Datum: the axis of a hoist drum, at the outer end of its bearing.
- Closes the bearing's end against rain and carries the bracket of a height switch. The bearing has its own seals.
- Lies on a flat ring, 240 mm outside and 126 mm inside. Six M12 bolts on a 205 mm circle clamp both to the housing.
- A 20 mm shaft end turns on the axis and must pass through to drive the switch.
- Bracket foot: 6 mm thick, held by two M8 × 16 bolts, 50 mm to each side of the axis and 25 mm above it. There is no access behind for nuts. The foot covers the disc down to 67 mm below the axis.
- Bracket, switch and encoder: about 6 kg, centred 130 mm out.
- A cable runs 220 mm to one side of the axis.
- Needed: 12 a year.

This is a flat disc, laser-cut from 10 mm S235 and painted.

The bracket sets the thickness. Its bolts can't have nuts, so the two holes are tapped M8. A 16 mm bolt through the 6 mm foot leaves 10 mm of thread, which the plate just fills without a screw end behind it. The load is small: 6 × 9.81 × 0.13 = 8 N m.

Six 13.5 mm holes on the 205 mm circle share the housing's bolts. The centre hole is 30 mm, so the shaft end turns with 5 mm free all round and nothing rubs if the bracket is shifted to line up.

Some rain gets in through that gap, and the ring's bore has no way out of its own. Behind a disc without a drain, water could stand 63 - 15 = 48 mm deep against the bearing's seal, which is made for splashes. So a drain slot 8 mm wide runs from 55 to 80 mm straight below the axis. It starts 63 - 55 = 8 mm inside the ring's bore and ends 80 - 67 = 13 mm below the bracket's foot, so the water runs down between ring and foot and out at the front.

The tapped holes lie 56 mm from the axis, inside the ring's 63 mm bore radius, so a tap can run through.

The disc is 350 mm across, more than the joint needs, and stays 45 mm short of the cable.

CAD program (build123d, mm):

```python
"""Bearing cover.

The origin is on the drum's axis, at the face that lies on the ring, 13 mm out from the datum; z points away from the drum and y up.
"""

import math
from build123d import *

LOW = (Align.CENTER, Align.CENTER, Align.MIN)


def along(point, angle, distance):
    """The point that lies a distance from another, at an angle from +x."""
    return (point[0] + distance * math.cos(math.radians(angle)), point[1] + distance * math.sin(math.radians(angle)))


def on_circle(diameter, count, start=0):
    return [along((0, 0), start + 360 * k / count, diameter / 2) for k in range(count)]


CLEAR = {5: 5.5, 6: 6.6, 8: 9, 10: 11, 12: 13.5, 16: 17.5, 36: 37}
HOUSING_HOLES = on_circle(205, 6)
COVER_D, COVER_BORE, COVER_T = 350, 30, 10
FOOT_HOLES = [(-50, 25), (50, 25)]
DRAIN, DRAIN_Y = (25, 8), -67.5  # length and width, and its middle: from inside the ring's bore to below the bracket's foot

with BuildPart() as piece:
    Cylinder(COVER_D / 2, COVER_T, align=LOW)
    Hole(COVER_BORE / 2)
    with Locations(*HOUSING_HOLES):
        Hole(CLEAR[12] / 2)
    with Locations(*FOOT_HOLES):
        Hole(4)
    with BuildSketch(), Locations((0, DRAIN_Y)):
        SlotOverall(*DRAIN, rotation=90)  # lets out the rain that gets in round the shaft end
    extrude(amount=COVER_T, mode=Mode.SUBTRACT)

result = piece.part
```
